Please design the cover that closes the cart between its cabinet and its wheels. It hides the chassis edges and is wiped daily with disinfectant. We build 40 carts a year.

Heights are from the floor, x runs rearward from the arm's axis. Castors stand at x −103 and 430, y ±203; their Ø100 wheels swivel within an 84 mm radius. The chassis plate lies at 112 to 127 mm, from x −120 to 497 and y ±178, with ears out to ±221 at the castors. The cabinet's wall ends 1.5 mm above a plane that is 165 mm high at x 0 and rises 4.6° to the rear. Inside that wall the space runs from x −124 to 500 and about ±182 across. The welded frame, ±150 wide, is already standing when the cover goes on from above. Two tabs, 120 mm wide, meet its inside in front and behind, between 127 and 135 mm.

This is a closed ring with double curves: narrow under the cabinet and wide over four castors. Forty a year suits one vacuum-forming tool, and ABS stands wiping and takes paint. The flank widens all the way down, to about 545 mm over the castors, so the part lifts off its tool without loose pieces. Between the castors it draws in to about 410 mm. The wall is 3.9 mm.

The top is a ledge on the cabinet's 4.6° slope. Its opening follows the inside of the cabinet wall, which leaves about 12 mm of ledge at the sides to close the joint from below, and lets the ±150 mm frame through.

The foot is trimmed at 101 mm. The wheels are 100 mm high, so they swivel underneath with 1 mm to spare; the trimming has to be held well, and this is the first thing to check on a finished cart. The lower edge is also arched, but only to 112 mm at the sides and 111 mm in front. This hides the chassis, whose edge reaches down to 112 mm. Bolder arches of 125 and 122 mm would leave 13 mm of it at the sides and 10 mm in front below the cover. It stands 26 to 29 mm further in, so someone standing within about 3 m would look over it, but from further off it would show.

CAD program (FreeCAD, mm):

```python
"""Skirt."""

import FreeCAD as App
import Part
from FreeCAD import Vector
from math import copysign, cos, radians, sin, tan


def slope(angle):
    return tan(radians(angle))


BODY_Z, BODY_FRONT, BODY_REAR, BODY_HALF = 726, -192, 546, 219  # outline at that height
LEAN_FRONT, LEAN_REAR, LEAN_SIDE, FRONT_R, REAR_R = 6.5, 4.7, 3.5, 70, 45
SHELL_T = 3
SKIRT_ROWS = [(-131, 0, -150, 0), (-131, 58, -152, 66), (-131, 110, -160, 136), (-124, 146, -171, 200), (-108, 169, -153, 252), (-86, 183, -100, 272), (-56, 189, -44, 253), (-16, 189, -2, 222),
              (44, 189, 48, 208), (120, 190, 120, 206), (200, 190, 200, 207), (280, 191, 280, 210), (345, 191, 345, 220), (398, 192, 393, 247), (444, 192, 437, 271), (476, 189, 487, 269),
              (497, 176, 527, 236), (507, 154, 538, 186), (508, 116, 533, 124), (508, 58, 529, 60), (508, 0, 529, 0)]
SKIRT_FOOT, SKIRT_T, SKIRT_SLOPE, SKIRT_LEDGE = 101, 3.9, 4.6, 4.5
SKIRT_TOP = 165  # height of the sloping top at x = 0
ARCH = [(-10, 101), (290, 112), (345, 110), (392, 101)]  # lower edge between the legs; neither arch rises past the chassis's lower face
FRONT_ARCH = (175, 90, 111)  # between the front legs: half its width at the foot and at the crown, and the crown's height
CHASSIS_Z = 112
CHASSIS_T = 15
FLOOR_Z = CHASSIS_Z + CHASSIS_T


def outline(points, corner):
    """A face through the points, each corner rounded by its radius."""
    corners = []
    for i, (point, radius) in enumerate(zip(points, corner)):
        if not radius:
            corners.append((point, None, point))
            continue
        back = (points[i - 1] - point).normalize()
        ahead = (points[(i + 1) % len(points)] - point).normalize()
        half = back.getAngle(ahead) / 2
        reach = radius / tan(half)
        middle = point + (back + ahead).normalize() * (radius / sin(half) - radius)
        corners.append((point + back * reach, middle, point + ahead * reach))
    edges = []
    for (start, middle, end), following in zip(corners, corners[1:] + corners[:1]):
        if middle is not None:
            edges.append(Part.Arc(start, middle, end).toShape())
        edges.append(Part.LineSegment(end, following[0]).toShape())
    return Part.Face(Part.Wire(edges))


def inner_half(z):
    """Half the width inside the shells."""
    return BODY_HALF - (BODY_Z - z) * slope(LEAN_SIDE) - SHELL_T / cos(radians(LEAN_SIDE))


def skirt_point(row, s, inset):
    """A point of the skirt's flank, s running from 0 at the ledge to 1 at the foot, moved in by inset."""
    def flank(k, t):
        x0, y0, x1, y1 = SKIRT_LOOP[k % len(SKIRT_LOOP)]
        out = Vector(x1 - x0, y1 - y0, 0).normalize()
        edge = Vector(x0, y0, 0) + out * SKIRT_LEDGE
        high = SKIRT_TOP + edge.x * slope(SKIRT_SLOPE)
        return edge + (Vector(x1, y1, 0) - edge) * t + Vector(0, 0, high - (high - SKIRT_FOOT) * (0.4 * t + 0.6 * t * t))
    normal = (flank(row + 1, s) - flank(row - 1, s)).cross(flank(row, s + 0.01) - flank(row, s - 0.01)).normalize()
    return flank(row, s) + normal * copysign(inset, -normal.z)


SKIRT_LOOP = SKIRT_ROWS + [(x0, -y0, x1, -y1) for x0, y0, x1, y1 in SKIRT_ROWS[-2:0:-1]]


def skirt_body(inset):
    count, wires = len(SKIRT_LOOP), []
    for s in (-0.25, 0, 0.25, 0.5, 0.75, 1, 1.25):
        points = [skirt_point(k, s, inset) for k in range(count)]
        loop = Part.BSplineCurve()
        loop.interpolate(Points=points, PeriodicFlag=True, Parameters=[float(k) for k in range(count + 1)])
        wires.append(Part.Wire([loop.toShape(float(k), float(k + 4)) for k in range(0, count, 4)]))
    flank = Part.makeLoft(wires, False, False, False, 8)

    def high(x):
        return SKIRT_TOP + x * slope(SKIRT_SLOPE) - inset / cos(radians(SKIRT_SLOPE))
    side = Part.makePolygon([Vector(-400, -400, SKIRT_FOOT), Vector(800, -400, SKIRT_FOOT),
                             Vector(800, -400, high(800)), Vector(-400, -400, high(-400)),
                             Vector(-400, -400, SKIRT_FOOT)])
    block = Part.Face(side).extrude(Vector(0, 800, 0))
    pieces = block.generalFuse([flank])[0].Solids
    body = min(pieces, key=lambda s: s.BoundBox.XLength)
    ledge = max(body.Faces, key=lambda f: f.CenterOfMass.z)
    return body.makeFillet(2 if inset else SKIRT_T + 1, ledge.Edges)


def skirt_opening():
    """The inside of the cabinet, where it stands over the skirt's ledge."""
    def corner(wall, lean, way):
        z = SKIRT_TOP + (wall - way * (BODY_Z - SKIRT_TOP) * slope(lean)) * slope(SKIRT_SLOPE)
        return wall - way * (SHELL_T + (BODY_Z - z) * slope(lean)), inner_half(z)
    (x0, y0), (x1, y1) = corner(BODY_FRONT, LEAN_FRONT, -1), corner(BODY_REAR, LEAN_REAR, 1)
    points = [Vector(x, y, FLOOR_Z) for x, y in ((x0, -y0), (x1, -y1), (x1, y1), (x0, y0))]
    face = outline(points, [radius - SHELL_T for radius in (FRONT_R, REAR_R, REAR_R, FRONT_R)])
    return face.extrude(Vector(0, 0, BODY_Z - FLOOR_Z))


def arch():
    points = [(ARCH[0][0], SKIRT_FOOT - 10), *ARCH, (ARCH[-1][0], SKIRT_FOOT - 10)]
    face = outline([Vector(x, -400, z) for x, z in points], [0, 0, 200, 90, 0, 0])
    return face.extrude(Vector(0, 800, 0))


def front_arch():
    foot, crown, high = FRONT_ARCH
    drop = 1.5 * (SKIRT_FOOT - high)
    reach = crown + 1.5 * (foot - crown)
    lean = radians(SKIRT_SLOPE)
    up, out = Vector(-sin(lean), 0, cos(lean)), Vector(-cos(lean), 0, -sin(lean))
    origin = Vector(SKIRT_ROWS[0][2], 0, high) - out * 20
    points = [origin + up * u + Vector(0, y, 0) for u, y in ((drop, -reach), (0, -crown), (0, crown), (drop, reach))]
    return outline(points, [0, 150, 150, 0]).extrude(out * 50)


part = skirt_body(0).cut(skirt_body(SKIRT_T))
part = part.cut(skirt_opening())
part = part.cut(arch())
part = part.cut(front_arch())

result = part
Part.show(result)
```
